Design the hood that holds and shields the camera of a small indoor quadcopter. The datum is the deck, midway between two upright standoffs, 3.5 mm across and 24 mm tall, at 7.5 mm to each side. Ahead of them the deck is an open loop, 19.8 mm wide outside and 12.2 inside, ending 26 mm forward. A screwed plate lies on the standoffs and reaches 3.5 mm ahead of their centres; its screw force must stay in the standoffs. Ducts of 59.3 mm diameter and 22 mm height stand on both sides, with axes 3 mm forward and 41.5 mm out. Nothing may rise over 42 mm. The camera is 14 mm wide, has an M2 screw in each side and tilts from 10 to 40°. With the plate off, the hood must come away by hand. It takes a 13 N knock rearward on its front. Production is 500 a year.

A hollow shape with side slots would need a mould with side actions, which 500 a year do not repay, so it is printed in PETG. It stands on its sill, with the sleeve bores upright, and its supports leave through the open floor.

Two sleeves, 6.8 mm across, slip over the standoffs and clear the ducts by 1.1 mm. Each 3.9 mm bore has three short ribs on a 3.4 mm circle, which the standoff crushes for grip. The sleeves stop at 23.6 mm, so the plate's screws clamp the standoffs. Two small pads on each reach 24.2 mm and are crushed, which stops rattle.

The cheeks are 1.5 mm thick and 14.2 mm apart, so the camera's own screws draw them in. The camera enters from below. A slot in each cheek and a lens opening that leans back 28° allow the tilt. Two lugs rise to 35.8 mm, above the lens rim, and keep it off the floor when the craft lies upside down. The frontal knock and the grip need a test.

CAD program (CadQuery, mm):

```python
"""Nose. Its front points to -X and z = 0 is the deck; the brief's datum, midway between the standoffs, lies at x = -24."""

import math
import cadquery as cq

STANDOFF_LENGTH = 24
M2_PRINTED_HOLE = 2.4  # printed holes come out up to 0.2 small
FRONT_POST = (-24, 7.5)
POSTS = [(FRONT_POST[0], -FRONT_POST[1]), FRONT_POST]
STANDOFF_D = 3.5
CAMERA_WIDTH = 14  # nano FPV camera, 14 mm, with an M2 screw in each side
CAMERA_SEAT = CAMERA_WIDTH + 0.2  # a push fit: the camera goes in through the open floor, and its screws draw the cheeks in
CHEEK_THICK = 1.5
CHEEK_PROUD = 0.2  # inside, over sill and bow, so that the camera bears on the cheeks alone
CHEEK_Y = (CAMERA_SEAT + CHEEK_THICK) / 2
NOSE_HEIGHT = STANDOFF_LENGTH - 0.4  # even a tall print leaves the screws' force to the standoffs
SLEEVE_D, SLEEVE_BLEND = 6.8, 2.5
SLEEVE_BORE = STANDOFF_D + 0.4
LEAD_IN = 0.4  # at the sleeves' lower mouths
CRUSH_RIBS, CRUSH_D, CRUSH_Z = 3, STANDOFF_D - 0.1, 3  # the print closes on the standoff by up to 0.2 more
CRUSH_CREST, CRUSH_BASE = (0.2, 0.4), (0.8, 1.4)  # wide, long
PAD_D, PAD_TOP = 1.2, STANDOFF_LENGTH + 0.2
RIM = [((-42.6, 26.5), (-54.2, 4.9), 15.8), ((-41.9, 27.2), (-53.9, 4), 16.9), ((-39.4, 26.5), (-52.4, 3), 17.4), ((-36.6, 24.4), (-50.4, 2.2), 16.8)]
CHIN = [((-42.4, 22), (-53.4, 2.6), 17.6), ((-41.5, 22.4), (-53.2, 1.6), 18.9), ((-40.2, 21.8), (-52.1, 0.7), 19.2), ((-39.4, 20.4), (-50.5, 0.6), 17.4)]  # the bead in which the bows meet under the rim
LENS_OPENING = [((-43.6, 25.5), (-53.8, 6.3), 13.4), ((-42.6, 24.6), (-52.6, 6.1), 12.8), ((-39.6, 23.6), (-50.2, 4.5), 13.6), ((-36, 23), (-47.6, 1.8), 14.2)]
SILL_WIDTH, SILL_HEIGHT, SILL_Z = 2.5, 4.2, 1.5
SILL_Y = (CAMERA_SEAT + SILL_WIDTH) / 2 + CHEEK_PROUD
SILL = [(FRONT_POST[0], SILL_Y), (-33, SILL_Y), (-41, SILL_Y), (-47.6, 6.6), (-50.6, 0)]
BOW = [(-24.5, 21.3, 0, 10.5, 2), (-28, 21.4, 0, 10, 2.1), (-31.5, 21.4, 7, 9.6, 4.2), (-37, 19.9, 25, 9.5, 5.2), (-42.2, 16.4, 42, 9.5, 4.2), (-46.4, 12, 54, 9.5, 2.4), (-49.2, 7.8, 62, 8.5, 2)]
BOW_D, BOW_INSIDE = 3.8, CAMERA_SEAT / 2 + CHEEK_PROUD
CHEEK = [(FRONT_POST[0], 0, 0), (FRONT_POST[0], 22, 0), (-33, 21.5, 0), (-41, 17.5, 0), (-46, 11.6, 0), (-40.6, 3.4, 0), (-40.6, 0, 0)]
CAMERA_SLOT = (-38.2, 12.2, 6.2)  # x, z, length; set along it, the camera tilts from 5 to 45 degrees and is clamped by its own screws
LUG_GAP, LUG_SPAN, LUG_EDGE, LUG_BLEND = 4.5, 14.8, 0.7, 1
LUG = [(-28.3, 21.6, 0), (-28.3, 35.8, 5.2), (-36.8, 35.8, 3.8), (-42.6, 21.6, 0)]
BRIDGE = [(-28.5, 22, 1), (-28.5, 26.4, 1.5), (-33.8, 26.4, 1.5), (-33.8, 22, 1)]


def rounded(corners):
    """A polygon of (x, y, corner radius)."""
    points = [(x, y) for x, y, _ in corners]
    shape = cq.Sketch().polygon(points + points[:1])
    for x, y, radius in corners:
        if radius:
            corner = cq.selectors.NearestToPointSelector((x, y, 0))
            shape = shape.reset().vertices(corner).fillet(radius)
    return shape.reset()


def oval_loft(rows):
    ovals = []
    for (top_x, top_z), (bottom_x, bottom_z), width in rows:
        top, bottom = cq.Vector(top_x, 0, top_z), cq.Vector(bottom_x, 0, bottom_z)
        along = top - bottom
        plane = cq.Plane((top + bottom) * 0.5, along, cq.Vector(0, 1, 0).cross(along))
        ovals.append(cq.Workplane(plane).slot2D(along.Length, width).val())
    return cq.Workplane(obj=cq.Solid.makeLoft(ovals))


def nose_sill():
    """The oval bar that lies on the deck's open loop, clear of the camera's way in."""
    path = cq.Workplane("XY", origin=(0, 0, SILL_Z)).spline(
        SILL + [(x, -y) for x, y in SILL[-2::-1]], tangents=[(-1, 0), (1, 0)]
    )
    start = cq.Plane((*SILL[0], SILL_Z), (0, 0, -1), (-1, 0, 0))
    return cq.Workplane(start).ellipse(SILL_HEIGHT / 2, SILL_WIDTH / 2).sweep(path)


def nose_bow():
    """The bar over a cheek: round below, and drawn up into the lug above."""
    radius = BOW_D / 2
    sections = []
    for x, z, slope, flank, rise in BOW:
        lean = math.radians(slope)
        plane = cq.Plane((x, 0, z), (0, 1, 0), (math.cos(lean), 0, math.sin(lean)))
        shoulder = (flank - 0.4 * radius, 0.7 * radius)
        section = (
            cq.Workplane(plane)
            .spline([
                (BOW_INSIDE, -radius),
                (flank - 0.4 * radius, -0.75 * radius),
                (flank, 0),
                shoulder,
                (BOW_INSIDE + 0.7, 0.35 * radius + 0.6 * rise),
                (BOW_INSIDE, rise),
            ])
            .close()
        )
        sections.append(section.val())
    return cq.Workplane(obj=cq.Solid.makeLoft(sections))


def nose_lug():
    return (
        cq.Workplane("XZ", origin=(0, LUG_GAP / 2, 0))
        .placeSketch(rounded(LUG))
        .extrude(-(LUG_SPAN - LUG_GAP) / 2)
        .faces("|Y")
        .edges("not <Z")
        .fillet(LUG_EDGE)
    )


def nose_brow():
    """The lens rim, and the two lugs that are blended into it."""
    lugs, rim = nose_lug().mirror("XZ", union=True), oval_loft(RIM)
    brow = lugs.union(rim)
    # the seams between lugs and rim are the edges that neither had before
    old = cq.Compound.makeCompound(lugs.edges().vals() + rim.edges().vals())
    seams = [
        edge
        for edge in brow.edges().vals()
        if cq.Vertex.makeVertex(*edge.positionAt(0.5).toTuple()).distance(old) > 1e-3
    ]
    front = sorted(seams, key=lambda edge: edge.positionAt(0.5).x)[:8]
    return brow.newObject(front).fillet(LUG_BLEND)


def nose_sleeve():
    """The tube round a standoff, which runs out into the cheek."""
    post, reach = cq.Vector(*FRONT_POST), SLEEVE_D / 2 + SLEEVE_BLEND
    touches, tails = [], []
    for side in (-1, 1):
        tail_y = CHEEK_Y + side * CHEEK_THICK / 4
        across = tail_y + side * SLEEVE_BLEND - post.y
        blend = cq.Vector(-math.sqrt(reach**2 - across**2), across)
        touch = post + blend * (SLEEVE_D / 2 / reach)
        touches.append((touch.x, touch.y))
        tails.append((post.x + blend.x, tail_y))
    return (
        cq.Workplane("XY")
        .moveTo(*touches[0])
        .threePointArc((post.x + SLEEVE_D / 2, post.y), touches[1])
        .radiusArc(tails[1], SLEEVE_BLEND)
        .lineTo(*tails[0])
        .radiusArc(touches[0], SLEEVE_BLEND)
        .close()
        .extrude(NOSE_HEIGHT)
    )


def crush_rib():
    """A vee rib on the front wall of a sleeve's bore, with a ramp at each end."""
    return (
        cq.Workplane("YZ", origin=(-CRUSH_D / 2, 0, 0))
        .rect(*CRUSH_CREST)
        .workplane(offset=(CRUSH_D - SLEEVE_BORE) / 2)
        .rect(*CRUSH_BASE)
        .loft()
    )


rib = crush_rib()
cheek = (
    cq.Workplane("XZ", origin=(0, CAMERA_SEAT / 2, 0))
    .placeSketch(rounded(CHEEK))
    .extrude(-CHEEK_THICK)
    .pushPoints([CAMERA_SLOT[:2]])
    .slot2D(CAMERA_SLOT[2], M2_PRINTED_HOLE)
    .cutBlind(-CHEEK_THICK)
)
side = nose_bow().union(nose_sleeve()).union(cheek)

nose = (
    side.mirror("XZ", union=True)
    .add(nose_brow())
    .add(oval_loft(CHIN))
    .add(nose_sill())
    .combine()
)
bridge = cq.Workplane("XZ").placeSketch(rounded(BRIDGE)).extrude(LUG_GAP / 2 + 1, both=True)
nose = nose.union(bridge).cut(oval_loft(LENS_OPENING))

bore = (
    cq.Workplane("XZ")
    .polyline([
        (0, 0),
        (SLEEVE_BORE / 2 + LEAD_IN, 0),
        (SLEEVE_BORE / 2, LEAD_IN),
        (SLEEVE_BORE / 2, NOSE_HEIGHT),
        (0, NOSE_HEIGHT),
    ])
    .close()
    .revolve(360, (0, 0, 0), (0, 1, 0))
)
for x, y in POSTS:
    nose = nose.cut(bore.translate((x, y, 0)))
for x, y in POSTS:
    for i in range(CRUSH_RIBS):
        turned = rib.rotate((0, 0, 0), (0, 0, 1), i * 360 / CRUSH_RIBS)
        nose = nose.union(turned.translate((x, y, CRUSH_Z)))

pad_reach = (SLEEVE_D + SLEEVE_BORE) / 4
pads = (
    cq.Workplane("XY", origin=(0, 0, NOSE_HEIGHT))
    .pushPoints([(x + dx, y) for x, y in POSTS for dx in (-pad_reach, pad_reach)])
    .circle(PAD_D / 2)
    .extrude(PAD_TOP - NOSE_HEIGHT)
)
below_deck = cq.Workplane("XY").rect(200, 200).extrude(-10)

result = nose.union(pads).cut(below_deck)
```
